Each tape guide roller turns on two ball bearings of 3 mm bore, which must slide along a fixed axle so that an M3 nut, 2.4 mm high, can set the roller's height against a spring below. Measured up from the lower face of an aluminium deck, the axle stands in a reamed 3.5 mm through hole 4 mm long, the bearings' inner rings fill the space from 7.5 to 11.3 mm and from 20.8 to 24.6 mm, and a circuit board lies 1.1 mm under the deck's face. The tape pulls sideways with up to 2 N at 16 mm, the spring pushes the nut up with 4 N, and 80,000 axles are needed a year, four in each drive.

The bearings have to slide while the axle itself must not move, so the two fits are kept apart. A land of 3.53 mm, 3.5 mm long, is 0.03 mm tight in the deck. Above it the post tapers to a journal of 2.99 mm, 0.01 mm free in the bearings.

Stainless steel 304 wire is headed and extruded to shape, the thread is rolled, and land and journal are ground in one pass, so they share an axis. There are no undercuts.

The head is 6 mm across and bears under the deck, so the spring's pull can't draw the post out. At 0.8 mm thick it stays 0.3 mm clear of the board.

The post is 27.6 mm long above its head, and its last 4 mm are threaded. The thread starts 1 mm below the upper bearing's end, so the nut can be turned down to set the height. A 2 N pull bends the post by less than 2 µm at the tape.

The part in FreeCAD (millimetres):

```python
"""Roller post. Only its land is tight in the deck; the bearings slide on the journal."""

import FreeCAD as App
import Part
from FreeCAD import Vector

POST_D = 3
POST_L = 27.6
POST_THREAD = 4
POST_HEAD = (6, 0.8)
POST_LAND = (3.53, 3.5)
POST_JOURNAL = POST_D - 0.01

(land, length), (head, thick), neck = POST_LAND, POST_HEAD, POST_L - POST_THREAD
profile = Part.makePolygon([
    Vector(0, 0, -thick),
    Vector(head / 2, 0, -thick),
    Vector(head / 2, 0, 0),
    Vector(land / 2, 0, 0),
    Vector(land / 2, 0, length),
    Vector(POST_JOURNAL / 2, 0, length + 0.5),
    Vector(POST_JOURNAL / 2, 0, neck),
    Vector(POST_D / 2, 0, neck),
    Vector(POST_D / 2, 0, POST_L),
    Vector(0, 0, POST_L),
    Vector(0, 0, -thick),
])
post = Part.Face(profile).revolve(Vector(0, 0, 0), Vector(0, 0, 1), 360)

result = post
Part.show(result)
```
